This slider carries the dose setting of a hand-held pipette from a thumb wheel down to a spring-loaded pawl; positions are (right of the wheel's inner face, below its axis), at the 250 µl setting. A groove in that face, 1.6 mm wide and 2 mm deep, drives it from height 4, 1 mm lower for each smaller dose; notches 3 mm wide and 2 mm deep guide it from −3.2 to −0.2 at heights 12 and 21, and a swinging lever leaves it only 4.5 to 8 between 33 and 51, and below 55 the housing's wall stands at 8. It must hold the pawl's nose at 3.4, clear of ratchet tips at 4.0, and let it in to 4.65 by height 76.95; later a cam on the ratchet bar, sloping 1.1 mm for each mm sideways, comes down on it at (7.9, 61.2) and pushes it 1 mm left, which must lift an idle pawl out but give way to a loaded one. The yearly number is 3,000.

One piece has to slide, guide the pawl and spring, so I mould it in acetal, which slides well and bends repeatedly without cracking. It is a flat profile 1.6 mm thick. The 1.5 mm pin for the wheel's groove lies within that thickness, so a two-plate mould parted through the pin's axis needs no slide.

A bar 2.8 mm wide runs in the notches. Below them a knee steps right to an arm that passes through the lever. The arm is only 1.5 mm wide and about 33 mm long, so with an idle pawl the cam's 1 mm push strains it by 3 × 0.75 × 1 / 33² = 0.2 %. A loaded pawl holds the shoe 17 mm below the cam, so the shoe tilts by 1/17 and carries the arm's end, up to 22 mm above the pawl's nose, 1.3 mm left. That strains the arm by 0.75 × (6 × 1.3 / 33² + 4 / (17 × 33)) = 1.1 %, which acetal also bears repeatedly, so it can yield while the pawl finishes its dose.

The shoe at its end is wider, to stay stiff between cam and pawl. Its flat holds the nose 0.6 mm clear of the ratchet, and a ramp lets it in over 1 mm of travel. Its top slopes like the cam. The tail's back is cut away, so that the shoe can rock past a loaded pawl.

The part in FreeCAD (millimetres):

```python
"""Lifter, at the 250 µl setting: x runs right, z up.

The wheel's inner face is at x = 0.4 and its axis at y = 0, z = 139.2, 2 mm behind the middle of the lifter's thickness.
"""

import FreeCAD as App
import Part
from FreeCAD import Vector

TOOTH = 1
SETTINGS = 5
RATCHET_ROOT = 5.1
STOP_Z = 57
LOCK_RISE = 16
ENTRY_RAMP, LOCK_RAMP = 0.8, 1.1  # travel for each mm of lift
ENTRY_LEAD = 0.25  # the pawl comes in midway between two teeth
CAM_X = 3.8
ENGAGED_X = RATCHET_ROOT - 0.05
WHEEL_Z = 139.2
WHEEL_X = (0.4, 2.6, 7.9)
GROOVE_DROP = 4
LIFTER_X, LIFTER_Y, LIFTER_T = (-2.7, 0.1), -2, 1.6
LIFTER_ARM, LIFTER_KNEE, LIFTER_END, SHOE_BACK = (5.5, 7), 112, STOP_Z - 0.8, 8.3


def plate(corners, y, thickness):
    """A plate centred on y, through corners (x, z) or (x, z, radius)."""
    points = [Vector(c[0], y - thickness / 2, c[1]) for c in corners]
    face = Part.Face(Part.makePolygon(points + points[:1]))
    solid = face.extrude(Vector(0, thickness, 0))
    for x, z, radius in (c for c in corners if len(c) == 3):
        middle = Vector(x, y, z)
        edges = [e for e in solid.Edges if e.CenterOfMass.distanceToPoint(middle) < 0.001]
        solid = solid.makeFillet(radius, edges)
    return solid


def cross_pin(x0, x1, z, d, y=0):
    """A cylinder along x."""
    return Part.makeCylinder(d / 2, x1 - x0, Vector(x0, y, z), Vector(1, 0, 0))


entry, pin = STOP_Z + SETTINGS * TOOTH, WHEEL_Z - GROOVE_DROP
(bar0, bar1), (arm0, arm1) = LIFTER_X, LIFTER_ARM

# The tail's back is cut away, so that the shoe can rock past a pawl that is still under load
ramp = [(x, entry + ENTRY_LEAD + ENTRY_RAMP * (ENGAGED_X - x)) for x in (CAM_X, ENGAGED_X)]
shoe = [(arm0, entry + LOCK_RISE), (CAM_X, entry + 6.3), *ramp, (ENGAGED_X, LIFTER_END), (SHOE_BACK - 0.7, LIFTER_END),
        (SHOE_BACK, entry), (SHOE_BACK, entry + LOCK_RISE), (arm1, entry + LOCK_RISE + LOCK_RAMP * (SHOE_BACK - arm1))]
stem = [(arm1, LIFTER_KNEE + 4, 2), (bar1, LIFTER_KNEE + 4, 1), (bar1, pin + 1.2), (bar0, pin + 1.2), (bar0, LIFTER_KNEE, 2), (arm0, LIFTER_KNEE, 1)]
part = plate(shoe + stem, LIFTER_Y, LIFTER_T)
part = part.fuse(cross_pin(bar1, WHEEL_X[0] + 1.7, pin, LIFTER_T - 0.1, y=LIFTER_Y))

result = part.removeSplitter()
Part.show(result)
```
